The 3.5 mm thick roof of a gel imager's casing has a 135 x 200 mm opening with a kerb 8 mm high round it, which a cover must close against splashes and wiping with water and 70% ethanol. Measured along the roof from the casing's front edge, the opening runs from 40 to 175 mm, centred across; 3.9 mm holes, reached only from inside, lie at 40 and 175 mm, 125 mm each side of the centre; and a screen surround ends at 12 mm, 300 mm wide and 20.5 mm above the roof, whose lines the cover continues. A hand that shoves the casing may put 200 N on the cover, and 600 are made a year.

To carry on the screen surround's lines, the cover is 300 mm wide and 20.5 mm high, and starts 0.5 mm behind it so that the two never rub. It is a shallow tray, open below, injection moulded in ABS V0 with 3 mm walls and painted. The walls lean inward toward the top, so that it leaves the mould.

The tray drops over the kerb with room to spare: 17.5 mm inside against 8 mm. Water that creeps under the rim then meets the kerb before it can reach the opening.

The roof's holes are reached only from inside, so four bosses hang down to the roof and the outside shows no screws. A 3.5 x 16 mm screw bites 12.5 mm into each. The bores stop 2.2 mm below the top face, which keeps the bosses from being solid and marking it. A 200 N shove shared by four bosses is 50 N each.

The model, in CadQuery:

```python
"""Top cover."""

from math import radians, tan
import cadquery as cq

SIDES = (-1, 1)
PILOT = 2.8
BOSS = 7
DEPTH = 303
SKIN = 3
DRAFT = 1
SLOPE = tan(radians(DRAFT))
GAP = 0.5
BEZEL_HALF = 150
BEZEL_SEAM = 12
HATCH_END = 202.5
HATCH_HIGH = 20.5

HATCH_SCREWS = [(x, s * 125) for x in (40, 175) for s in SIDES]


def outline(plane, corners, inset=0):
    """An outline of corners (u, v), drawn in by the inset."""
    wire = cq.Workplane(plane).polyline(corners).close()
    return wire.offset2D(-inset, "intersection") if inset else wire


def drafted(d, long, slope):
    """Drafted cones at the screws, d across at the rim and changing by the slope on the way up."""
    cone = cq.Solid.makeCone(d / 2, d / 2 + long * slope * 0.55, long)
    return cq.Workplane("XY").pushPoints(HATCH_SCREWS).eachpoint(lambda loc: cone.moved(loc))


def hatch_body(inset=0):
    side = outline("XZ", [(BEZEL_SEAM + GAP, -5), (HATCH_END + 1, -5), (HATCH_END - 4, HATCH_HIGH), (BEZEL_SEAM + GAP + 0.4, HATCH_HIGH)], inset).extrude(200, both=True)
    front = outline("YZ", [(-BEZEL_HALF - 0.3, -5), (BEZEL_HALF + 0.3, -5), (BEZEL_HALF - 0.3, HATCH_HIGH), (-BEZEL_HALF + 0.3, HATCH_HIGH)], inset).extrude(DEPTH)
    return (
        side.intersect(front)
        .edges(cq.selectors.BoxSelector((50, -DEPTH, 0), (DEPTH, DEPTH, 2 * HATCH_HIGH)))
        .fillet(7 - inset)
    )


# everything above the rim
above = cq.Workplane("XY").box(2 * DEPTH, 2 * DEPTH, 2 * HATCH_HIGH, centered=(True, True, False))

result = (
    hatch_body()
    .cut(hatch_body(SKIN))
    .union(drafted(BOSS, HATCH_HIGH - 1, SLOPE))
    .cut(drafted(PILOT, HATCH_HIGH - 2.2, -SLOPE))
    .intersect(above)
)
```
